Sixteen arc magnets are glued onto a steel rotor core from outside, and something has to give them their places. That is this part's job.

Measured from the core's front end, the core is 62 mm in diameter and 35 mm long, up to a lip of 64 mm. Each magnet covers 38°, is 16.9 mm long, and reaches from 62.1 to 69 mm in diameter. Eight stand in front, from 0 to 16.9, and eight behind, from 18.1 to 35. The rear row is turned 7.5° against the front one to cut cogging. Glass tape is wound over the magnets afterwards, and tape and glue carry the centrifugal force.

The rotor turns at up to 3,000 rpm and reaches about 90 °C. We build 4,000 rotors a year.

A removable jig would have to come out past wet glue, so a part that stays is simpler. It is moulded in PBT-GF30, which stands the 90 °C.

A ring 1.2 mm thick fills the space between the rows. From it eight fingers run forward and eight rearward, each set turned to suit its row. The 7° between two magnets is 3.8 mm at the core. A finger is 3.6 mm wide at its foot, which leaves 0.1 mm a side, and tapers by 0.6° toward its tip.

The mould parts at the ring's front face. Each half forms one row of fingers, so the skew needs no slide.

The bore of 62.2 mm slides over the core from the front until the rear fingers meet the 64 mm lip. That sets the axial place without measuring. At 66.4 mm outside, the cage stays 1.3 mm below the magnets and never touches the tape.

The part in CadQuery (millimetres):

```python
"""Magnet cage. Its fingers give each magnet its pitch and each row its skew; the rear ones stop on the core's lip. z = 0 lies at the ring's front."""

import math
import cadquery as cq

LAMINATIONS = 70
LAMINATION_T = 0.5
STACK_L = LAMINATIONS * LAMINATION_T
CORE_D = 62
POLES = 8
MAGNET_ARC = 38
ROW_SKEW = 7.5
CAGE_T, CAGE_D, CAGE_PLAY, CAGE_DRAFT = 1.2, 66.4, 0.1, 0.6  # a ring between the rows, with a finger between each two magnets
MAGNET_L = (STACK_L - CAGE_T) / 2
CAGE_BORE = CORE_D + 2 * CAGE_PLAY

half_gap = (360 / POLES - MAGNET_ARC) / 2
bore = cq.Workplane("XY").circle(CAGE_BORE / 2).extrude(CAGE_T, taper=-CAGE_DRAFT)
cage = cq.Workplane("XY").circle(CAGE_D / 2).extrude(CAGE_T, taper=CAGE_DRAFT).cut(bore)
for length, way, skew in ((MAGNET_L, -1, 0), (CAGE_T + MAGNET_L, 1, ROW_SKEW)):
    fingers = (
        cq.Sketch()
        .parray(CAGE_BORE / 2, skew - half_gap, 360, POLES)
        .rect(2 * (CAGE_D - CORE_D), math.radians(half_gap) * CAGE_BORE - 2 * CAGE_PLAY)
        .reset()
        .circle(CAGE_D / 2, mode="i")
        .circle(CAGE_BORE / 2, mode="s")
    )
    cage = cage.union(cq.Workplane("XY").placeSketch(fingers).extrude(way * length, taper=CAGE_DRAFT))

result = cage
```
